This plate joins screw, motor and guide tube in an outdoor actuator; 50,000 a year. Datum: front face Z0, rear +Z, screw axis X0 Y0.

- Two 8 × 22 × 7 bearings, Z−11 to 3, then a 22 mm circlip. The nut stops at Z−13.
- Tube end Z−2, on a gasket. Bore R13, flats at 12 mm (42°, 138°), floor Y−19.5. M3 screws at Z−7.3: both flats, tapped in the tube, and below.
- Motor axis Y36: 13 mm pilot, 2.4 deep; M3 at R12.5, 60° and 240°; leads X±12.4 Y40.6.
- 3 mm gear pins: (−4.71, 17.58), (6.15, 27.49).
- Cover: 39 wide, Y−22 to 55.5, wall 2.2, gasket from Z5, ledges at Z7.2. M3 at (±16.5, −7.3), (0, 52.5).
- Cable entry: 11 wide, 45° on the motor's arc.
- Switch strip's 2.09 mm peg: (−4.8, −17.9), Z−4.5.
- Two 6 × 3 connectors, stacked at (12.7, 14.5); half of each must pass in from the tube side, one at a time.

Thrust ±1000 N, 1500 peak, 4.3 kN jammed.

Bearing bore, motor seat and gear pins must stay in line, so one piece holds all three. I die-cast it in zinc, then machine the seats and pin holes in one setting.

The plate is 5 mm thick at the rim with a 2.5 mm floor. Ribs run from the bearing boss to the rim and the pins. The boss reaches forward to Z−13 and leaves a 2 mm shoulder under the bearings. In a jam the shear stress in that shoulder is 4300 / (π × 22 × 2) = 31 MPa. Its front end is also the nut's stop.

Two flats on the boss clear those in the tube and end in ledges at Z−2, which fix the gasket's squeeze. Two outside tabs and a keel take the tube's screws. A lip 2.2 mm high guides the cover and carries its ledges. A fence keeps the connectors out of the gears, and a slanted window lets their halves in from the tube side, one at a time.

The part in build123d (millimetres):

```python
"""Gearbox base."""

import math
from build123d import *

DRAFT = 1
CORE_DRAFT = 2
STOCK = 0.3  # left on cast faces that are machined
LEAD_IN, CAST_FILLET = 0.3, 0.4
TUBE_LEAD_IN, TUBE_PLAY = 0.5, 0.1  # on all that enters the extruded tube; beside tabs and keel, with their draft, for its 0.3 of scatter
M3, M3_CLOSE, M3_CLEAR, M3_PITCH = 3, 3.2, 3.4, 0.5
MOTOR_Y = 36
MOTOR_AT = (0, MOTOR_Y)
BOX_R = 19.5
BOX_KNEE, BOX_BOTTOM, BOX_FOOT = -11, -22, 9.5  # where the chamfers start and end, and half the flat between them
BOX_CORNER = 1.2
BOX_WALL = 2.2
COVER_SCREWS = [(-16.5, -7.3), (16.5, -7.3), (0, MOTOR_Y + 16.5)]
SCREW_BOSS_R = 2.7
BASE_T = 5
FLOOR_Z = 2.5
LIP_W, LIP_H, LIP_PLAY = 1.1, 2.2, 0.2  # guides the cover on, and carries it
BOSS_R, BOSS_FLAT, BOSS_Z, PAD_Z = 12.8, 11.9, -13, 5.6  # bearing boss, its two flats and its two ends
BOSS_HOLE = 18
PIN_BOSS_R, RIB_W = 3.2, 1.6
FENCE, FENCE_W, FENCE_Z = [(8.4, 12.5), (8.4, 21), (12.2, 25), (12.2, 31)], 1.4, 10  # keeps wires and connectors out of the gears
BAY_AT, BAY_Z, BAY_RIB_L = (12.7, 14.5), 4.2, 7  # behind it two connectors lie on a rib, under a post of the cover
WINDOW_AT, WINDOW, WINDOW_ANGLE = (6.6, -14.4), (8.4, 3.6), 49  # the wires' way out of the tube, which passes one connector beside the other's two wires
LEAD_SLIT = 1.6  # the motor's plug goes through the pilot hole, and its leads slip sideways into their holes
TAB_ANGLE, TAB_W, TAB_L, TAB_T = 42, 10, 11, 3.1
TAB_ANGLES = (TAB_ANGLE, 180 - TAB_ANGLE)
GUSSET_L, GUSSET_H, GUSSET_W, GUSSET_ASIDE = 3, 1.5, 1.2, 3.6  # at each tab's lower edge
TUBE_SCREW_Z = -7.3
KEEL_W, KEEL_L, KEEL_TAP = 6, 11, 4.8  # takes the screw under the tube
ANCHOR_X = -4.8
ANCHOR_Y = -17.9
ANCHOR_Z = -4.5
ANCHOR_D = 2
ANCHOR_L = 3
TUBE_R = 15
TUBE_BOTTOM = -21.5
TUBE_WALL, FLAT_WALL = 2, 3  # two flats in the bore give the tab screws their thread
TUBE_Z = -2
TUBE_FLOOR = TUBE_BOTTOM + TUBE_WALL
BEARING_708 = (8, 12.5, 22, 7)
SEAT_Z = -11
CIRCLIP_Z = SEAT_Z + 2 * BEARING_708[3]
CIRCLIP_GROOVE = 23
CIRCLIP_SLOT = 1.1
STAGES = [(0.5, 12, 30), (0.7, 12, 30), (0.7, 12, 40)]
CENTRES = [module * (pinion + wheel) / 2 for module, pinion, wheel in STAGES]
SECOND_PIN_ANGLE = 105
GEAR_PIN_D = 3
GEAR_PIN_SEAT = 2.98
PILOT_D = 13
MOUNT_R = 12.5
MOUNT_ANGLE = 60
LEAD_HOLES, LEAD_HOLE_D = [(-12.4, 4.6), (12.4, 4.6)], 3
RELIEF_ANGLE = 45
FLANGE_W = 11
UP = (Align.CENTER, Align.CENTER, Align.MIN)
DOWN = (Align.CENTER, Align.CENTER, Align.MAX)


def slope(angle):
    return math.tan(math.radians(angle))


def polar(radius, angle, centre=(0, 0)):
    return centre[0] + radius * math.cos(math.radians(angle)), centre[1] + radius * math.sin(math.radians(angle))


def bearing_to(start, end):
    return math.degrees(math.atan2(end[1] - start[1], end[0] - start[0]))


def opposite(radius, angle, centre=(0, 0)):
    return [polar(radius, angle, centre), polar(radius, angle + 180, centre)]


def level(z):
    return Plane.XY.offset(z)


def radial(angle, radius, z, centre=(0, 0)):
    """A plane that faces away from an axis, with its x along the screw."""
    return Plane((*polar(radius, angle, centre), z), x_dir=(0, 0, 1), z_dir=(*polar(1, angle), 0))


SECOND_PIN = polar(CENTRES[2], SECOND_PIN_ANGLE)
SPAN = math.dist(SECOND_PIN, MOTOR_AT)
FIRST_PIN = polar(CENTRES[1], bearing_to(SECOND_PIN, MOTOR_AT) - math.degrees(math.acos((CENTRES[1] ** 2 + SPAN**2 - CENTRES[0] ** 2) / (2 * CENTRES[1] * SPAN))), SECOND_PIN)
GEAR_PINS = [FIRST_PIN, SECOND_PIN]
MOTOR_SCREWS = opposite(MOUNT_R, MOUNT_ANGLE, MOTOR_AT)
MOTOR_LEADS = [(x, MOTOR_Y + y) for x, y in LEAD_HOLES]
TAB_SEAT = TUBE_R + TAB_T + TUBE_SCREW_Z * slope(DRAFT)
KEEL_Y = TUBE_FLOOR + TUBE_PLAY


def beyond_flats(distance):
    """What the bore's two flats take from a round outline."""
    with BuildSketch(mode=Mode.PRIVATE) as flats:
        with Locations(*[Location(polar(distance + FLAT_WALL / 2, angle), angle) for angle in TAB_ANGLES]):
            Rectangle(FLAT_WALL, TUBE_R)
    return flats.sketch_local


def gearbox_outline(inset=0):
    chamfer_angle = bearing_to((BOX_FOOT, BOX_BOTTOM), (BOX_R, BOX_KNEE))
    radius, bottom = BOX_R - inset, BOX_BOTTOM + inset
    knee, foot = BOX_KNEE + inset * slope(45 - chamfer_angle / 2), BOX_FOOT - inset * slope(chamfer_angle / 2)
    with BuildSketch(mode=Mode.PRIVATE) as outline:
        with BuildLine():
            ThreePointArc((radius, MOTOR_Y), (0, MOTOR_Y + radius), (-radius, MOTOR_Y))
            Polyline((-radius, MOTOR_Y), (-radius, knee), (-foot, bottom), (foot, bottom), (radius, knee), (radius, MOTOR_Y))
        make_face()
        fillet(outline.vertices().filter_by_position(Axis.Y, bottom, 0), BOX_CORNER)
    return outline.sketch_local


def turned(*corners):
    """A half section of radii and heights, ready to revolve about Z."""
    with BuildSketch(Plane.XZ, mode=Mode.PRIVATE) as section:
        with BuildLine():
            Polyline(*corners, close=True)
        make_face()
    return section.sketch.faces()


def post(radius, height, draft=CORE_DRAFT):
    """Radii and height of a drafted boss or core pin, from its size at the tip."""
    return radius + height * slope(draft), radius, height


def drafted_stub(outline, length):
    """A boss on the base's front face, with a lead-in for the tube."""
    with BuildPart(mode=Mode.PRIVATE) as stub:
        extrude(outline, length, dir=(0, 0, -1), taper=DRAFT)
        chamfer(stub.faces().sort_by(Axis.Z)[0].edges(), TUBE_LEAD_IN)
    return stub.part


def base_casting():
    bore, top = BEARING_708[2] / 2 - STOCK, BASE_T + LIP_H
    with BuildPart() as base:
        with BuildSketch(level(BASE_T)):
            add(gearbox_outline())
        extrude(amount=-BASE_T, taper=DRAFT)
        with BuildSketch(level(BASE_T)):  # lip
            add(gearbox_outline(BOX_WALL + LIP_PLAY))
        extrude(amount=LIP_H, taper=CORE_DRAFT)
        with BuildSketch(level(top)):  # well
            add(gearbox_outline(BOX_WALL + LIP_PLAY + LIP_W))
        extrude(amount=FLOOR_Z - top, taper=CORE_DRAFT, mode=Mode.SUBTRACT)
        with BuildSketch(level(BASE_T)):  # the lip gives way to the cover's bosses and to the strain relief
            with Locations(*COVER_SCREWS):
                Circle(SCREW_BOSS_R + 0.3)
            with Locations(Location(polar(BOX_R - BOX_WALL, RELIEF_ANGLE, MOTOR_AT), RELIEF_ANGLE)):
                Rectangle(4 * BOX_WALL, FLANGE_W + 1)
        extrude(amount=LIP_H, mode=Mode.SUBTRACT)
        with Locations(level(FLOOR_Z)):
            Cone(*post(BOSS_R, PAD_Z - FLOOR_Z), align=UP)
            with Locations(*GEAR_PINS):
                Cone(*post(PIN_BOSS_R, PAD_Z - FLOOR_Z), align=UP)
            with Locations(*COVER_SCREWS):
                Cone(*post(SCREW_BOSS_R, BASE_T - FLOOR_Z), align=UP)
        with BuildSketch(level(FLOOR_Z)):  # ribs from the bearing boss to the rim and to the pins
            for start, end in [((0, 0), spot) for spot in (*COVER_SCREWS[:2], SECOND_PIN, (0, BOX_BOTTOM + BOX_WALL))] + [(SECOND_PIN, FIRST_PIN)]:
                with Locations(Location(start, bearing_to(start, end))):
                    Rectangle(math.dist(start, end), RIB_W, align=(Align.MIN, Align.CENTER))
        extrude(amount=BASE_T - FLOOR_Z - 0.3)
        with BuildLine(mode=Mode.PRIVATE) as fence:
            FilletPolyline(*FENCE, radius=3)
        with BuildSketch(level(FLOOR_Z)):
            SlotArc(fence.wire(), FENCE_W)
        extrude(amount=FENCE_Z - FLOOR_Z, dir=(0, 0, 1), taper=1.5 * DRAFT)
        with BuildSketch(level(FLOOR_Z)):  # rib under the connectors
            with Locations(BAY_AT):
                SlotOverall(BAY_RIB_L, RIB_W, rotation=90)
        extrude(amount=BAY_Z - FLOOR_Z, taper=CORE_DRAFT)
        fillet(base.faces().filter_by(Plane.XY).filter_by_position(Axis.Z, FLOOR_Z - 0.1, FLOOR_Z + 0.1).edges(), CAST_FILLET)
        with BuildSketch(mode=Mode.PRIVATE) as boss:
            Circle(BOSS_R)
        with BuildSketch(mode=Mode.PRIVATE) as keel:
            with Locations((0, KEEL_Y)):
                RectangleRounded(KEEL_W, -TUBE_FLOOR / 2, 0.8, align=(Align.CENTER, Align.MIN))
        add(drafted_stub(boss.sketch, -BOSS_Z))
        with BuildSketch(level(TUBE_Z)):  # the boss's flats end in ledges, on which the tube stops with its gasket squeezed
            add(beyond_flats(BOSS_FLAT))
        extrude(amount=BOSS_Z - TUBE_Z, taper=-DRAFT, mode=Mode.SUBTRACT)
        add(drafted_stub(keel.sketch, KEEL_L))
        with BuildSketch():  # pad for the strip's peg
            with Locations((ANCHOR_X - ANCHOR_D, ANCHOR_Y)):
                RectangleRounded(-ANCHOR_X, -TUBE_FLOOR / 2 - 1, 0.6, align=Align.MIN)
        extrude(amount=ANCHOR_Z - 1.5 * ANCHOR_D, taper=DRAFT)
        for angle, side in zip(TAB_ANGLES, (-1, 1)):
            inner = TUBE_R + TUBE_PLAY
            with BuildSketch():
                with Locations(Location(polar(inner, angle), angle)):
                    RectangleRounded(TAB_T - TUBE_PLAY, TAB_W, 0.6, align=(Align.MIN, Align.CENTER))
            extrude(amount=-TAB_L, taper=DRAFT)
            with BuildSketch(Plane((*polar(inner, angle), -TAB_L), x_dir=(*polar(1, angle), 0), z_dir=(*polar(1, angle + 90), 0))):  # lead-in
                Polygon((0, 0), (0, -3 * TUBE_LEAD_IN), (1.5 * TUBE_LEAD_IN, 0), align=None)
            extrude(amount=TAB_W / 2, both=True, mode=Mode.SUBTRACT)
            with BuildSketch(Plane((*polar(TAB_SEAT, angle), 0), x_dir=(*polar(1, angle), 0), z_dir=(*polar(1, angle + 90), 0)).offset(side * GUSSET_ASIDE)):
                Polygon((0, 0), (GUSSET_H, 0), (0, GUSSET_L), align=None)
            extrude(amount=GUSSET_W / 2, both=True)
        seat_foot = bore - (PAD_Z - SEAT_Z) * slope(1.5 * DRAFT)
        revolve(turned((0, PAD_Z), (bore, PAD_Z), (seat_foot, SEAT_Z + STOCK), (BOSS_HOLE / 2 + 0.15, SEAT_Z + STOCK), (BOSS_HOLE / 2, BOSS_Z), (0, BOSS_Z)), Axis.Z, mode=Mode.SUBTRACT)
        for spots, d in (([MOTOR_AT], PILOT_D - 2 * STOCK - 0.2), (MOTOR_LEADS, LEAD_HOLE_D), (MOTOR_SCREWS, M3_CLEAR)):
            with Locations(*spots):
                Cone(d / 2, d / 2 + BASE_T * slope(2 * CORE_DRAFT), BASE_T, align=UP, mode=Mode.SUBTRACT)
        with BuildSketch():
            with Locations(WINDOW_AT):
                SlotOverall(*WINDOW, rotation=WINDOW_ANGLE)
            for spot in MOTOR_LEADS:
                with Locations(Location(spot, bearing_to(spot, MOTOR_AT))):
                    Rectangle(math.dist(spot, MOTOR_AT) - PILOT_D / 4, LEAD_SLIT, align=(Align.MIN, Align.CENTER))
        extrude(amount=BASE_T, taper=-2 * CORE_DRAFT, mode=Mode.SUBTRACT)
    return base.part


with BuildPart() as base:
    add(base_casting())
    seat = BEARING_708[2] / 2
    revolve(turned((0, SEAT_Z), (seat, SEAT_Z), (seat, PAD_Z - LEAD_IN), (seat + LEAD_IN, PAD_Z), (0, PAD_Z)), Axis.Z, mode=Mode.SUBTRACT)
    with Locations(level(CIRCLIP_Z)):
        Cylinder(CIRCLIP_GROOVE / 2, CIRCLIP_SLOT, align=UP, mode=Mode.SUBTRACT)
    with Locations(MOTOR_AT):
        Cylinder(PILOT_D / 2, FLOOR_Z, align=UP, mode=Mode.SUBTRACT)
    with Locations(level(PAD_Z)), Locations(*GEAR_PINS):
        CounterSinkHole(GEAR_PIN_SEAT / 2, GEAR_PIN_D / 2 + LEAD_IN, PAD_Z, 90)
    with Locations(*COVER_SCREWS):  # M3
        Cylinder(M3 / 2, BASE_T, align=UP, mode=Mode.SUBTRACT)
    for angle in TAB_ANGLES:  # on through the boss, which gives the screw's tip room
        with Locations(radial(angle, BOSS_HOLE / 2, TUBE_SCREW_Z)):
            Cylinder(M3_CLOSE / 2, BOX_R - BOSS_HOLE / 2, align=UP, mode=Mode.SUBTRACT)
    with Locations(radial(-90, -TUBE_FLOOR, TUBE_SCREW_Z)):  # M3
        Cylinder(M3 / 2, KEEL_TAP, align=DOWN, mode=Mode.SUBTRACT)
        Cylinder((M3 - M3_PITCH) / 2, KEEL_TAP + 2 * M3_PITCH, align=DOWN, mode=Mode.SUBTRACT)
    with Locations(radial(-90, -ANCHOR_Y, ANCHOR_Z, (ANCHOR_X, 0))):
        Cylinder(ANCHOR_D / 2, ANCHOR_L + 0.5, align=DOWN, mode=Mode.SUBTRACT)

result = base.part
```
